One of eight pipetting needles, 9 mm apart, must rise and fall by 100 mm on a toothed rod that also carries its liquid line, a 1.6 mm tube, down the inside. From the underside of the lower guide, plain acetal guides with 7.05 mm bores lie at 0 to 10 and 156 to 166 mm. At the top of its travel the rod's lower end is at 0. A pinion (module 0.5, 30 teeth) drives it from 10.5 mm beside its axis, at one of eight heights from 29 to 141 mm; the same rod must serve all of them. The needle's hub below and a tube fitting above have M4 threads 5 mm long, and the fitting is to meet the upper guide at the lowest place. The drive pushes with up to 20 N, and liquid may drip on it. 640 a year.

Liquid and sliding wear call for stainless steel, and the hollow for the tube suggests starting from tube stock. Type 303 cuts more cleanly, but it is sold as bar and hardly ever as tube, so the piece is made of type 304: annealed tube of 8 mm with a 2.5 mm wall, which leaves the 3 mm bore. The piece is sawn, tapped M4 at both ends, ground to 7 mm, and then toothed along one side. Teeth on one side only let a drawn tube bow, so the rod is straightened last, to within 0.1 mm over its length. That it slides through its two guides isn't enough: they would pass a bow of 0.2 mm between them, and the pinion has only 0.125 mm of clearance at the teeth's roots.

At 7 mm it runs in the guides with 0.05 mm of play and leaves 2 mm to its neighbour. The 3 mm bore passes the 1.6 mm tube. Under the teeth's roots 0.9 mm of wall remains, enough for 20 N.

The length is 166 + 100 = 266 mm, so that the upper end comes level with the guide at the lowest place and the fitting stops there. The pinions touch the rod between 29 and 241 mm from its lower end. The 144 gaps run from 23 to 248 mm, which covers all eight heights and stays clear of both threads.

CAD program (CadQuery, mm):

```python
"""Rack. A ground tube with teeth on one side; the liquid line runs through it and is sealed in the needle's hub."""

import math
import cadquery as cq

PITCH = {2: 0.4, 2.5: 0.45, 3: 0.5, 4: 0.7, 5: 0.8, 6: 1, 8: 1.25, 10: 1.5, 12: 1.75}  # ISO 261 coarse
MODULE = 0.5
BACKLASH = 0.05
LIFT_Z = (420, 566)
LIFT_GUIDE_T = 10
LIFT_TRAVEL = 100
RACK_D, RACK_BORE, RACK_TEETH_FROM, RACK_GAPS = 7, 3, 23, 144
RACK_Z = LIFT_Z[0] - LIFT_GUIDE_T
RACK_L = LIFT_Z[1] + LIFT_GUIDE_T + LIFT_TRAVEL - RACK_Z


def tap(body, end, m, depth):
    """A blind tapped hole, with the tap drill run on past the thread."""
    face = body.faces(end).workplane(origin=(0, 0, 0))
    return face.cboreHole(m - PITCH[m], m, depth, depth + 2 * PITCH[m])


def rack_gaps(first, count, pitch_line):
    """The gaps of a rack whose teeth point toward -x, along y."""
    lean, half = math.tan(math.radians(20)), math.pi * MODULE / 4 + BACKLASH / 2
    tip, root = 1.2 * MODULE, 1.25 * MODULE
    gaps = cq.Workplane("XZ", origin=(0, RACK_D / 2, 0))
    for k in range(count):
        x, z = pitch_line, first + k * math.pi * MODULE
        gaps = gaps.polyline([
            (x - tip, z - half - tip * lean),
            (x + root, z + root * lean - half),
            (x + root, z + half - root * lean),
            (x - tip, z + half + tip * lean),
        ]).close()
    return gaps.extrude(RACK_D)


rack = cq.Workplane("XY").circle(RACK_D / 2).circle(RACK_BORE / 2).extrude(RACK_L)
rack = rack.cut(rack_gaps(RACK_TEETH_FROM, RACK_GAPS, MODULE - RACK_D / 2))
rack = tap(rack, "<Z", 4, 7)
rack = tap(rack, ">Z", 4, 7)

result = rack
```
